Ten times a year we need the stick itself of a two-axis thumbstick: the lever between the thumb and two crossed guides. Heights are from its pivot, in mm.
- Top: a post 2.0 × 2.4 for the thumb cap, ending at 18. The thumb acts at 23.4 with up to 8 N, from any side or down.
- Pivot: a Ø2.02 pin that runs in the 2.0 direction.
- Lower guide: two cheeks 2.03 apart, from -3.6 to 2.4. They take the stick's moment across its thickness. Below 1.2 their slot is 7.6 long overall, with round ends.
- Upper guide: two rails 2.53 apart, from 4.8 to 7.3. They hold the stick in its 2.4 direction. This guide is lowered over the top in assembly.
- The stick leans up to 18° both ways. When it leans both ways at once, it twists between the rails, and must do so without extra play.

The thumb cap's post is 2.0 mm thick, so the whole stick can be laser-cut from 2 mm stainless sheet, with both faces as they come. But such sheet may be several hundredths over or under 2 mm, and the cheeks leave only 0.03. Pick a piece that measures 1.99 to 2.01 by micrometer, which leaves 0.02 to 0.04. The eye is then reamed to Ø2.05, 0.03 over the pin.

The eye reaches down to -3.6, the foot of the cheeks. The thumb's moment across the thickness thus spreads over about 6 mm of height.

Flat edges would bind or rattle when the stick twists between the rails. The edges are therefore ground to one Ø2.5 cylinder from 4.3 to 8.7, longer than the rails' height so that it still covers them at full lean. The root below is 2.7 wide and ends at 8.4, within the ground length, so nothing wider than 2.5 has to pass the upper guide's slot.

The worst section is the neck's foot, bent across the thickness: 8 × 19.1 = 153 N·mm over 1.30 mm³ is 118 MPa. 304 yields above 200 MPa.

The model, in CadQuery:

```python
"""Stick. Flat stick along Y, with its pin's hole at the origin; the gamepad's thumb cap goes on its top."""

import cadquery as cq

STICK_THICKNESS, STICK_WIDTH, STICK_LENGTH = 2, 2.4, 18
NECK_D, NECK_FROM, NECK_TO, NECK_RUN_OUT, ROOT_WIDTH = 2.5, 4.3, 8.7, 0.6, 2.7  # ground round between the rails
ROOT_TO = 8.4  # the wide root ends inside the ground length, so that nothing wider than the neck must pass the upper guide's slot
NECK_PROFILE = [(NECK_D / 2 + NECK_RUN_OUT, NECK_TO + NECK_RUN_OUT), (NECK_D / 2, NECK_TO), (NECK_D / 2, NECK_FROM), (NECK_D / 2 + NECK_RUN_OUT, NECK_FROM - NECK_RUN_OUT)]
EYE_D, EYE_BORE, EYE_DROP, EYE_FILLET = 4.6, 2.05, 1.3, 1  # the eye reaches down to the foot of the cheeks, which carry its moment

root = cq.Workplane("XY").box(ROOT_WIDTH, ROOT_TO, STICK_THICKNESS, centered=(True, False, True))
blade = cq.Workplane("XY").box(STICK_WIDTH, STICK_LENGTH, STICK_THICKNESS, centered=(True, False, True))

stick = (
    cq.Workplane("XY")
    .center(0, -EYE_DROP / 2)
    .slot2D(EYE_DROP + EYE_D, EYE_D, 90)
    .extrude(STICK_THICKNESS / 2, both=True)
    .union(root)
    .edges("|Z")
    .edges(cq.selectors.BoxSelector((-EYE_D, EYE_BORE / 2, -STICK_THICKNESS), (EYE_D, EYE_D / 2, STICK_THICKNESS)))
    .fillet(EYE_FILLET)
    .union(blade)
    .faces(">Z")
    .workplane(origin=(0, 0, 0))
    .hole(EYE_BORE)
)

# Its edges are ground to one cylinder between the rails, so that it can twist there without play when both axes lean
neck = cq.Workplane("XY").polyline(NECK_PROFILE).close().revolve(360, (0, 0, 0), (0, 1, 0))

result = stick.cut(neck)
```
